Liquid leaves the tank through this part, which seats and guides a spring-loaded poppet. Taking the underside of the tank's 4 mm polypropylene floor as zero, it fits a 20.2 mm hole there. The poppet's soft seal, 16 mm across, closes downward at 9 mm, and its 4 mm stem runs down to -37 mm. A spring 8.5 mm outside and 7.5 mm inside works between -19 and -31 mm. Together with the poppet's weight and the liquid it gives 1.7 N. A snap-on strainer cap fits an 18 mm spigot above the floor. The flow is only about 2 litres an hour of disinfectant, under 1.6 kPa at most. Build quantity is 200 a year.

With only 1.7 N to close it, the seat must be narrow. The 10 mm bore ends in a rim 0.4 mm wide, about 13 mm², so the seal is pressed with 130 kPa against 1.6 kPa of liquid. A cone falls away outside the rim, so nothing else touches the seal.

It is turned from polypropylene rod in two set-ups, so that it can be welded to the tank. A 20 mm boss centres it in the floor, and a 30 mm flange below gives the weld its land.

Under the floor the bore ends at -14 mm, and a 4.2 mm guide holds the stem over 11.5 mm. One 6 mm drilling across the 16 mm barrel gives two outlets. A 7 mm nose centres the spring against the barrel's end. Above the floor, an 18 mm spigot with a groove 1.5 mm wide holds the strainer.

The part in FreeCAD (millimetres):

```python
"""Valve body."""

import FreeCAD as App
import Part
from FreeCAD import Vector

LEAD_IN = 0.5
WALL = 4
VALVE_FLANGE = (30, 3)
VALVE_BOSS = (20, 9)
VALVE_BARREL = (16, 19)
VALVE_NOSE = (7, 25.5)
VALVE_BORE, VALVE_RIM, VALVE_FLOOR, VALVE_PORT, VALVE_PORT_Z = 10, 0.4, -14, 6, -9.5
STEM_D = 4
STRAINER_SEAT = (18, 3)
STRAINER_GROOVE = (17.2, 1.5)


def half_section(*points):
    """The face to be turned about z, from (diameter, z) corners; a third number is a chamfer."""
    corners = [Vector(p[0] / 2, 0, p[1]) for p in points]
    outline = []
    for i, p in enumerate(points):
        corner = corners[i]
        if len(p) == 3:
            for neighbour in (corners[i - 1], corners[(i + 1) % len(corners)]):
                way = (neighbour - corner).normalize()
                outline.append(corner + way * p[2])
        else:
            outline.append(corner)
    return Part.Face(Part.makePolygon(outline + [outline[0]]))


(flange, flange_t), (boss, seat), (barrel, barrel_l), (nose, nose_l), guide = VALVE_FLANGE, VALVE_BOSS, VALVE_BARREL, VALVE_NOSE, STEM_D + 0.2
step, step_h = STRAINER_SEAT
groove, groove_h = STRAINER_GROOVE

section = half_section((VALVE_BORE, seat), (VALVE_BORE + 2 * VALVE_RIM, seat), (step, WALL + step_h),
                       (step, WALL + groove_h), (groove, WALL + groove_h), (groove, WALL),
                       (boss, WALL), (boss, 0), (flange, 0), (flange, -flange_t), (barrel, -flange_t),
                       (barrel, -barrel_l, LEAD_IN), (nose, -barrel_l), (nose, -nose_l, LEAD_IN),
                       (guide, -nose_l), (guide, VALVE_FLOOR), (VALVE_BORE, VALVE_FLOOR))
body = section.revolve(Vector(0, 0, 0), Vector(0, 0, 1), 360)

port = Part.makeCylinder(VALVE_PORT / 2, flange, Vector(-flange / 2, 0, VALVE_PORT_Z), Vector(1, 0, 0))
body = body.cut(port)

result = body.removeSplitter()
Part.show(result)
```
